A plating tank takes 2000 A, which arrives by a tab at the middle of its side and has to be shared among six copper anode rails, 40 mm in diameter, that come out through that side. Along the tank from its middle, the rails lie at ±335, ±455 and ±1125 mm, all at one height, with a plastic rim 45 mm above their axes and a pipe stay 50 mm below. M8 screws at ±260 mm hold the distributor to the polypropylene wall, which warms by 20 K and grows far more than metal. The surroundings are wet and acid, and 30 are needed a year.

The current splits at the middle, so each half carries 1000 A. A 10 × 80 mm copper bar has 800 mm² and runs at 1.25 A/mm². Its 80 mm height fits between rim and stay with 5 and 10 mm to spare.

It is sawn to 2330 mm, which leaves 20 mm of copper beyond the outermost rails. The six rail holes are 40.1 mm, a gap that silver solder fills. They leave 40 mm of the height, so the first rail's hole sees 2.5 A/mm² at most, over a short length and with the rail itself helping.

The screw holes are 11 mm for M8. Between a screw and the middle, polypropylene outgrows copper by about 0.7 mm in 20 K, and the holes allow 1.5 mm each way.

Stock bar needs only a saw and a drill.

CAD program (build123d, mm):

```python
"""Anode bar. It runs along Z from one end, so the tank's middle is at z = 1165; X points out of the tank."""

import math
from types import SimpleNamespace as Sizes
from build123d import *

EX, EY, EZ = Vector(1, 0, 0), Vector(0, 1, 0), Vector(0, 0, 1)
BOTH = (-1, 1)
STANDING = (Align.CENTER, Align.CENTER, Align.MIN)
CLEAR = {4: 4.5, 5: 5.5, 6: 6.6, 8: 9, 10: 11, 12: 13.5, 16: 17.5}  # ISO 273 medium


def flat_bar(w, h):
    return {"type": "rect", "w": w, "h": h}


STATION_PITCH = 790
ANODE_D = 40
ANODE_Y = 335
ANODE_YS = [k * STATION_PITCH + end * ANODE_Y for k in (-1, 0, 1) for end in BOTH]
BUS_T = 10
ANODE_BUS_L = 2330
BUS_SCREW_Y = 260
ANODE_BAR = flat_bar(BUS_T, 80)


def at(x, y, z, axis=EZ, across=None):
    """The place whose Z lies along axis and whose X lies along across."""
    if across is None:
        across = EY if abs(axis.X) > 0.99 else EX
    return Plane((x, y, z), x_dir=across, z_dir=axis).location


def rods(d, length, way, spots, mode=Mode.ADD):
    """Cylinders that start at the spots and run along way."""
    with Locations(*[at(*spot, way) for spot in spots]):
        Cylinder(d / 2, length, align=STANDING, mode=mode)


def holes(d, depth, way, spots):
    rods(d, depth, way, spots, Mode.SUBTRACT)


def span(width, middle=0):
    return middle - width / 2, middle + width / 2


def section(stock):
    """The cross-section of a stock bar or tube."""
    s = Sizes(**stock)
    with BuildSketch() as shape:
        if s.type == "box":
            RectangleRounded(s.w, s.h, s.r)
            RectangleRounded(s.w - 2 * s.wall, s.h - 2 * s.wall, s.r - s.wall, mode=Mode.SUBTRACT)
        elif s.type == "tube":
            Circle(s.d / 2)
            Circle(s.d / 2 - s.wall, mode=Mode.SUBTRACT)
        elif s.type == "round":
            Circle(s.d / 2)
        elif s.type == "rect":
            Rectangle(s.w, s.h)
        elif s.type == "channel":
            Rectangle(s.w, s.h, align=(Align.CENTER, Align.MIN))
            with Locations((0, s.wall)):
                Rectangle(s.w - 2 * s.wall, s.h, align=(Align.CENTER, Align.MIN), mode=Mode.SUBTRACT)
        elif s.type == "angle":
            Polygon((0, 0), (s.w, 0), (s.w, s.wall), (s.wall, s.wall), (s.wall, s.h), (0, s.h), align=None)
        else:
            Polygon(*s.outline, align=None)
    return shape.sketch


def sawn(stock, length, start=0, end=0):
    """A length of stock along Z from 0, with its ends mitred about Y."""
    over = 2 * stock.get("w", 0)
    with BuildPart() as bar:
        extrude(Pos(0, 0, -over * bool(start)) * section(stock), length + over * (bool(start) + bool(end)), dir=EZ)
        for z, mitre, keep in ((0, start, Keep.TOP), (length, end, Keep.BOTTOM)):
            if mitre:
                split(bisect_by=Plane((0, 0, z), z_dir=(-math.tan(math.radians(mitre)), 0, 1)), keep=keep)
    return bar.part


with BuildPart() as piece:
    add(sawn(ANODE_BAR, ANODE_BUS_L))
    holes(ANODE_D + 0.1, BUS_T, EX, [(-BUS_T / 2, 0, ANODE_BUS_L / 2 + y) for y in ANODE_YS])
    holes(CLEAR[10], BUS_T, EX, [(-BUS_T / 2, 0, z) for z in span(2 * BUS_SCREW_Y, ANODE_BUS_L / 2)])

result = piece.part
```
